In a robot's wrist joint a ring has to sit between the output flange and the flexible gear cup. It clamps the bearing's inner ring and passes the gear's torque on, 28 N m at peak.

Measure from the flange's end face:
- The bearing's inner ring has a 25 mm bore and ends 3 mm above that face. It is 32.5 across there. The outer ring begins at 33.5 and must not be touched.
- The gear cup's boss, 23 across, needs its seat 4.5 mm above the face.
- Six M4 screws on a 17 mm circle clamp cup, ring and flange together.
- A tube of 10.96 mm runs through the middle and centres the parts.

The joint is filled with grease. There are three such joints in an arm, so the yearly need is 300.

The screws clamp through this ring, and the torque crosses its faces by friction. At 8.5 mm radius 28 N m is 3.3 kN, so with friction 0.15 each M4 screw must pull 3.7 kN. High-strength screws can, and C45 steel takes the pressure. The ring is turned from bar and parted off.

It has two steps. The pilot, 24.96 across and 3 long, enters the bearing's bore and stands on the flange. The rim above it is 30 across and 1.5 thick. It presses on the inner ring only and stays 1.75 mm inside the outer one. The pilot is faced to suit its bearing, so that the rim nips the ring by 0.01 mm while the pilot still seats.

The 11 mm bore fits the tube. Six 4.5 mm holes take the screws, and leave 1.7 mm of steel to the pilot's outside and 0.75 to the bore.

The model, in FreeCAD:

```python
"""Small hub ring. The flange's end face lies at z = -29, and z runs toward the gear cup."""

import FreeCAD as App
import Part
from FreeCAD import Vector

CLEAR = {2: 2.4, 2.5: 2.9, 3: 3.4, 4: 4.5, 5: 5.5, 6: 6.6}  # ISO 273 medium
LEAD = 0.4  # lead-in chamfer
SLIP = 0.04
HUB_PILOT = 3

# Small joint. Its z axis runs from the output to the cap; the branch leaves along +x at z = 0.
front = 38  # from the branch's axis to the output end
roller = (25, 41, 8)  # crossed roller bearing: bore, outside, width
ring = (56, 4, 48, 8)  # bearing ring: outside, thickness, screw circle, screws
hub_t = 1.5
boss = (23, 11, 2, 17, 4, 14, 6)  # its output boss: outside, bore, thickness, screw circle, thread, screw length, screws

roller_pitch = (roller[0] + roller[1]) / 2
z_roller = -front + ring[1]
z_boss = z_roller + roller[2] + hub_t


def turned(*corners):
    """The half section of a round piece. A corner is (diameter, z), or (diameter, z, chamfer)."""
    points, spots = [], [Vector(c[0] / 2, 0, c[1]) for c in corners]
    for k, (corner, spot) in enumerate(zip(corners, spots)):
        neighbours = spots[k - 1], spots[(k + 1) % len(spots)]
        points += [spot + (n - spot).normalize() * corner[2] for n in neighbours] if len(corner) > 2 else [spot]
    return Part.Face(Part.makePolygon(points + points[:1]))


def circle_of(d, count):
    """Places on a circle about z."""
    return [App.Rotation(Vector(0, 0, 1), 360 * k / count).multVec(Vector(d / 2, 0, 0)) for k in range(count)]


face, pilot = z_boss - hub_t, roller[0] - SLIP
section = turned(
    (boss[1], face - HUB_PILOT),
    (pilot, face - HUB_PILOT, LEAD),
    (pilot, face),
    (roller_pitch - 3, face),
    (roller_pitch - 3, z_boss),
    (boss[1], z_boss, LEAD),
)
hub = section.revolve(Vector(0, 0, 0), Vector(0, 0, 1), 360)
holes = [
    Part.makeCylinder(CLEAR[boss[4]] / 2, hub_t + HUB_PILOT, p + Vector(0, 0, face - HUB_PILOT))
    for p in circle_of(boss[3], boss[6])
]
hub = hub.cut(holes)

result = hub
Part.show(result)
```
